Patients with a weak hand must be able to hold a therapy machine's grip without slipping. This sleeve is what they touch.

- It covers a round metal core of 30 mm diameter, from the core's foot to a 44 mm cap 127 mm above, and should end flush with that cap. It is slid on from the foot and stays for good.
- The core leans 17 degrees. Its foot is cut level and stands on a steel strip 18 mm wide and 6 mm thick. The strip arrives from the side away from the lean and ends under the core.
- The joint at the foot should be covered, with no hard edges for the little finger.
- Hand force up to 150 N; sweat and disinfectant.
- 60 a year.

The surface must grip, cushion and stand daily wiping. EPDM does, and compression moulding in two halves round a core suits 60 a year with a simple tool. The core draws out at the foot, so the bore is a plain 30 mm.

With 44 mm outside, the wall is 7 mm thick and flush with the cap. Six rows of twelve low studs, 4.5 mm wide and 1.5 mm high, give hold in every direction. Being domed, they do not dig into the skin.

Below the foot the sleeve runs on as a skirt, cut level with the strip's underside. It hides the joint. A notch 20 mm wide lets the 18 mm strip in from its side. The skirt's outer edge is rounded to 4 mm for the little finger. The sleeve is glued to the core.

The part in FreeCAD (millimetres):

```python
"""Grip sleeve, drawn with the core upright: z runs up its axis from the middle of its foot, so the level strip slants here, and comes from -x."""

import math

import FreeCAD as App
import Part
from FreeCAD import Vector

STEM_W = 18
STEM_T = 6
STEM_SIDE = 180
GRIP_D = 44
GRIP_L = 138
GRIP_LEAN = 17
GRIP_CAP_H = 11
GRIP_CORE_D = 30
STUD_ROWS, STUD_FIRST, STUD_PITCH, STUDS_ROUND, STUD_D, STUD_H = 6, 14, 16, 12, 4.5, 1.5

ORIGIN = Vector(0, 0, 0)
Y_AXIS = Vector(0, 1, 0)
Z_AXIS = Vector(0, 0, 1)


def barrel(d, start, end):
    return Part.makeCylinder(d / 2, end - start, Vector(0, 0, start))


GRIP_SLEEVE_L = GRIP_L - GRIP_CAP_H


def stem_notch():
    """Where the stem passes the sleeve's skirt."""
    x = -GRIP_D / 2 - 5
    y = -STEM_W / 2 - 1
    profile = Part.makePolygon([
        Vector(0, y, 0),
        Vector(x, y, x * math.tan(math.radians(GRIP_LEAN))),
        Vector(x, y, -GRIP_CORE_D),
        Vector(0, y, -GRIP_CORE_D),
        Vector(0, y, 0),
    ])
    return Part.Face(profile).extrude(Vector(0, STEM_W + 2, 0))


stud = (STUD_D ** 2 / 4 + STUD_H ** 2) / (2 * STUD_H)

# The foot leans with the strip, STEM_T below it
below_foot = Part.makeBox(200, 200, 100, Vector(-100, -100, -100 - STEM_T))
below_foot = below_foot.rotated(ORIGIN, Y_AXIS, -GRIP_LEAN)
part = barrel(GRIP_D, -GRIP_D, GRIP_SLEEVE_L).rotated(ORIGIN, Z_AXIS, STEM_SIDE)
part = part.cut(below_foot)
part = part.makeFillet(4, [e for e in part.Edges if isinstance(e.Curve, Part.Ellipse)])

# The top row has no stud at 60 degrees
NO_STUD = (STUD_ROWS - 1, 2)
for row in range(STUD_ROWS):
    studs = []
    for i in range(STUDS_ROUND):
        if (row, i) == NO_STUD:
            continue
        ball = Part.makeSphere(stud).rotated(ORIGIN, Z_AXIS, 180)
        ball = ball.translated(Vector(GRIP_D / 2 + STUD_H - stud, 0, STUD_FIRST + row * STUD_PITCH))
        studs.append(ball.rotated(ORIGIN, Z_AXIS, i * 360 / STUDS_ROUND))
    part = part.multiFuse(studs).removeSplitter()

part = part.cut(barrel(GRIP_CORE_D, -GRIP_D, GRIP_SLEEVE_L))
result = part.cut(stem_notch())
Part.show(result)
```
